- Fixed part of a 30,000 rpm drone motor: it carries bearings and stator, and bolts to the arm.
- Datum: the arm's top face, z = 0, on the motor axis.
- Four M3 screws on a 16 x 16 mm square come up from the arm and reach z = 3.
- Two bearings, 9 mm outside and 4 wide, at z 0.8 to 4.8 and 7.2 to 11.2.
- The stator is bonded on: bore 11 mm with a flat 0.3 deep on +x, yoke 13 mm across, z 5.5 to 11.45.
- Winding crossovers hang down to z 3.7. Three leads, together 5.6 mm wide, leave toward -x, below z 2.4, from 9.2 mm out.
- The rotor's rim, 29 mm across, turns above z 4.2.
- Thrust of 14 N pulls the lower bearing upward; peak torque is 0.2 N m.
- 8,000 a year.

True running at 30,000 rpm decides the process: the boss and both bearing seats are turned in one chucking, the lower seat by back-boring through the shoulder. 7075-T6 suits it, because the walls are thin and the threads short.

Between the bearings stands a 2.4 mm shoulder, bored 7.5 mm. The thrust pulls the lower bearing against it, so the press fit does not carry the 14 N. The seats are 8.99 mm for a light press. The boss is 10.96 mm across, which leaves a wall of about 1 mm, and 0.7 mm at the flat. That flat lines up the stator and turns its leads toward a gap between two lobes. A 12.6 mm step carries the yoke at z 5.5.

The flange is 3 mm thick, the full reach of the screws, and clears the crossovers by 0.7 mm. It is milled to four lobes, 7.4 mm wide at the screws, with 1.5 mm of metal round each thread. The gaps between them save weight and let the leads out.

The part in build123d (millimetres):

```python
"""Motor base."""

import math
from build123d import *

ROTORS = {"front right": (-1, -1, 1, 3), "front left": (1, -1, -1, 63), "rear left": (1, 1, 1, 39), "rear right": (-1, 1, -1, 45)}
MOTOR_HOLES = 16  # motor standard: M3 on a 16 x 16 square
BASE_T, BASE_R, BASE_LOBE, BASE_VALLEY = 3, 14.3, 3, 7.3
BOSS_D, BOSS_TOP, STATOR_SEAT_D, STATOR_Z = 10.96, 12, 12.6, 5.5
BEARING_W = 4
BEARING_SEAT, BEARING_SHOULDER_D, BEARING_Z = 8.99, 7.5, (0.8, 7.2)
STATOR_FLAT = 0.3  # in the bore and on the boss: it lines up the sheets, and clocks the leads between two lobes
QUADRANTS = [(sx, sy) for sx, sy, _, _ in ROTORS.values()]


def square(half_x, half_y):
    return [(sx * half_x, sy * half_y) for sx, sy in QUADRANTS]


def rounded(corners, plane=Plane.XY):
    """A sketch of straight sides through corners (x, y, radius)."""
    if sum(a[0] * b[1] - b[0] * a[1] for a, b in zip(corners, corners[1:] + corners[:1])) < 0:
        corners = corners[::-1]
    with BuildSketch(plane) as sketch:
        with BuildLine():
            FilletPolyline(*[corner[:2] for corner in corners], radius=[corner[2] for corner in corners], close=True)
        make_face()
    return sketch.sketch


def section(points):
    """The (radius, z) section of a turned piece."""
    return rounded([(r, z, 0) for r, z in points], Plane.XZ)


def drill(points, diameter):
    """A sketch of round holes."""
    with BuildSketch() as sketch:
        with Locations(*points):
            Circle(diameter / 2)
    return sketch.sketch


MOTOR_SCREWS = square(MOTOR_HOLES / 2, MOTOR_HOLES / 2)


def base_outline():
    """Four lobes that carry the motor's screws."""
    corners = []
    for k in range(4):
        lobe = Rot(0, 0, 45 + 90 * k)
        for x, y, r in ((BASE_R, -BASE_LOBE, 2.9), (BASE_R, BASE_LOBE, 2.9), (BASE_VALLEY / math.sqrt(2), BASE_VALLEY / math.sqrt(2), 3.5)):
            p = (lobe * Pos(x, y)).position
            corners.append((p.X, p.Y, r))
    return rounded(corners)


seat, shoulder, low, high = BEARING_SEAT / 2, BEARING_SHOULDER_D / 2, BEARING_Z[0] + BEARING_W, BEARING_Z[1]
with BuildPart() as base:
    extrude(base_outline(), BASE_T)
    revolve(section([(0, BASE_T), (STATOR_SEAT_D / 2, BASE_T), (STATOR_SEAT_D / 2, STATOR_Z), (BOSS_D / 2, STATOR_Z), (BOSS_D / 2, BOSS_TOP - 0.3),
                     (BOSS_D / 2 - 0.3, BOSS_TOP), (0, BOSS_TOP)]), Axis.Z)
    revolve(section([(0, 0), (seat + 0.3, 0), (seat, 0.3), (seat, low), (shoulder, low), (shoulder, high), (seat, high), (seat, BOSS_TOP - 0.3),
                     (seat + 0.3, BOSS_TOP), (0, BOSS_TOP)]), Axis.Z, mode=Mode.SUBTRACT)
    with Locations((BOSS_D / 2 - STATOR_FLAT, 0, STATOR_Z)):
        Box(STATOR_FLAT, BOSS_D, BOSS_TOP, align=(Align.MIN, Align.CENTER, Align.MIN), mode=Mode.SUBTRACT)
    extrude(drill(MOTOR_SCREWS, 3), BASE_T, mode=Mode.SUBTRACT)

result = base.part
```
